A drone's battery rides on a plate that slides between two guides on a carbon tray. One drawing must serve both sides, and the plate must enter from either end. Datum: tray face, midway between the guide's posts; y along the slide, battery toward -x.

- Posts at y ±55: 5 mm spigots, 12.7 mm long, under 6 mm shoulders.
- Plate: 2 mm thick, underside at z 7, edge at x -6. It carries 5 kg, and its shoulders stop at y ±66.
- Lock: a sprung 4 mm pin in the plate at x -3, 113 mm from the middle, its tip at z 0.4 and chamfered 0.5 mm. It lifts 4 mm; its threaded body reaches down to z 3.8, and the nut on it, 10 mm across flats, to z 4. It must snap in by pushing.
- Screw heads 5.7 mm wide and 1.65 mm high on the tray at y ±102. The screws hold hangers under the tray for a 4 kg payload.
- The tray ends at y ±121.
- From -20 to +50 °C; 600 a year.

Acetal lets the plate slide dry, but against carbon it shrinks about 0.48 mm between the posts at -20 °C. So the guide isn't clamped. It is 12.5 mm high under shoulders at 12.7 mm, and its post slots are 5.6 mm long for 5 mm spigots.

The groove is 2.3 mm high for a 2 mm plate and flares to 5 mm at both mouths. A lip holds the plate down. The guide is symmetrical end to end, so turning it round makes the other side.

Beyond the groove a runner carries on to the tray's edge, where a 30 degree ramp lifts plate and pin. The pin climbs to a floor at 3.4 mm, which clears its threaded body by 0.4 mm, and drops 3 mm into its hole. That hole is 5 mm wide: over the 47 mm from shoulder to pin, frost takes 0.2 mm.

Arches 2 mm high clear the screw heads. The shape is milled from sawn stock.

The model, in FreeCAD:

```python
"""Guide. Alike at both ends, so that the plate goes in and locks from either. A runner carries it to the tray's edge, where a ramp lifts the
plunger into its keeper. The runner only lies on the tray: a payload that bends the tray leaves the keeper on the pin."""

import math
import FreeCAD as App
import Part
from FreeCAD import Vector

PLATE_T = 2
INSIDE_R = 3.2
TRAY_L = 242
POST_X, POST_Y = 85, 55
GUIDE_L, GUIDE_H, GUIDE_IN, GUIDE_OUT, GUIDE_WAIST, GUIDE_R = 132, 12.5, 10, 4.5, -2, 2
GUIDE_SLOT = (5.6, 5.1)
FLARE_L, FLARE_LAND, RAMP, RAMP_LAND = 8, 0.5, 30, 0.5  # lead the plate into the groove
RUNNER_OUT, KEEPER_IN, KEEPER_OUT, KEEPER_H, KEEPER_ROOM = -5, 13, 2, 3.4, 13
SCREW_ARCH = (9, 4, 1.6)  # about the tray's face; clears a hanger screw's head
CARRIER_W = 158
CARRIER_LIFT = 7
CARRIER_PLAY = 0.3
PLUNGER_X = 82
PLUNGER_Y = -113
PLUNGER_HOLE = 5  # the keeper is wide enough for the pin to drop in when frost has shortened the guide
HANGER_Y = 102
SIDES = (-1, 1)


def tan(angle):
    return math.tan(math.radians(angle))


def outline(corners):
    """A polygon of (x, y) or (x, y, radius) corners."""
    points = [Vector(c[0], c[1], 0) for c in corners]
    bends = []
    for i, corner in enumerate(corners):
        point = points[i]
        if len(corner) == 2:
            bends.append([point])
            continue
        radius = corner[2]
        back = (points[i - 1] - point).normalize()
        ahead = (points[(i + 1) % len(points)] - point).normalize()
        half = back.getAngle(ahead) / 2
        inward = (back + ahead).normalize()
        reach = radius / math.tan(half)
        bends.append([point + back * reach, point + inward * (radius / math.sin(half) - radius), point + ahead * reach])
    edges = []
    for bend, following in zip(bends, bends[1:] + bends[:1]):
        if len(bend) == 3:
            edges.append(Part.Arc(*bend).toShape())
        edges.append(Part.LineSegment(bend[-1], following[0]).toShape())
    return Part.Face(Part.Wire(edges))


def slot(x, low, high, width):
    """A slot along y, between the centres of its round ends."""
    r = width / 2
    a, b = Vector(x + r, low, 0), Vector(x + r, high, 0)
    c, d = Vector(x - r, high, 0), Vector(x - r, low, 0)
    return Part.Face(Part.Wire([
        Part.LineSegment(a, b).toShape(), Part.Arc(b, Vector(x, high + r, 0), c).toShape(),
        Part.LineSegment(c, d).toShape(), Part.Arc(d, Vector(x, low - r, 0), a).toShape()]))


def upright(profile, x):
    """The profile stood up on the YZ plane, at x."""
    profile.Placement = App.Placement(Vector(x, 0, 0), App.Rotation(Vector(1, 1, 1), 120))
    return profile


def both_sides(half):
    """Corners on the right, bottom to top, and their mirror image on the left."""
    return half + [(-x, *rest) for x, *rest in reversed(half)]


def both_ends(half):
    """Corners on the side of +y, and their mirror image."""
    return half + [(x, -y, *rest) for x, y, *rest in reversed(half)]


def guide_plan():
    shoulder, end = GUIDE_L / 2, TRAY_L / 2
    return outline(both_ends([
        (GUIDE_WAIST, POST_Y - 12, 6), (GUIDE_OUT, POST_Y - 5, GUIDE_R), (GUIDE_OUT, shoulder, GUIDE_R), (RUNNER_OUT, shoulder, INSIDE_R),
        (RUNNER_OUT, HANGER_Y - 6, 6), (KEEPER_OUT, HANGER_Y + 6, 6), (KEEPER_OUT, end, 1), (-KEEPER_IN, end, 1),
        (-KEEPER_IN, HANGER_Y, 6), (-GUIDE_IN, HANGER_Y - 8, 6)]))


def guide_side():
    """Along the guide: the arches for the screws, the ramps and the runners."""
    end = TRAY_L / 2
    arch_w, arch_h, arch_r = SCREW_ARCH
    near, far, top = HANGER_Y - arch_w / 2, HANGER_Y + arch_w / 2, arch_h / 2
    return outline(both_sides([
        (near, 0), (near, top, arch_r), (far, top, arch_r), (far, 0),
        (end, 0), (end, RAMP_LAND), (end - (CARRIER_LIFT - RAMP_LAND) / tan(RAMP), CARRIER_LIFT),
        (GUIDE_L / 2, CARRIER_LIFT), (GUIDE_L / 2, GUIDE_H)]))


def groove_side():
    """Along the guide: the groove for the plate, flared at both mouths."""
    roof, mouth = CARRIER_LIFT + PLATE_T + CARRIER_PLAY, GUIDE_H - FLARE_LAND
    return outline(both_sides([(GUIDE_L / 2 + 5, CARRIER_LIFT), (GUIDE_L / 2 + 5, mouth), (GUIDE_L / 2, mouth), (GUIDE_L / 2 - FLARE_L, roof)]))


def post_slots():
    length, width = GUIDE_SLOT
    reach = (length - width) / 2
    return [slot(0, s * POST_Y - reach, s * POST_Y + reach, width) for s in SIDES]


end, keepers = TRAY_L / 2, [(PLUNGER_X - POST_X, s * PLUNGER_Y) for s in SIDES]
up = Vector(0, 0, GUIDE_H)

guide = guide_plan().extrude(up)
guide = guide.common(upright(guide_side(), -2 * KEEPER_IN).extrude(Vector(4 * KEEPER_IN, 0, 0)))
guide = guide.cut(upright(groove_side(), CARRIER_W / 2 + CARRIER_PLAY - POST_X).extrude(Vector(-GUIDE_IN, 0, 0)))
for x, y in keepers:
    low, high = sorted((y, math.copysign(end + KEEPER_ROOM, y)))
    room = slot(x, low, high, KEEPER_ROOM).extrude(up)  # room for the plunger's nut
    guide = guide.cut(room.translated(Vector(0, 0, KEEPER_H)))
    guide = guide.cut(Part.makeCylinder(PLUNGER_HOLE / 2, GUIDE_H, Vector(x, y, 0)))
for post_slot in post_slots():
    guide = guide.cut(post_slot.extrude(up))

result = guide.removeSplitter()
Part.show(result)
```
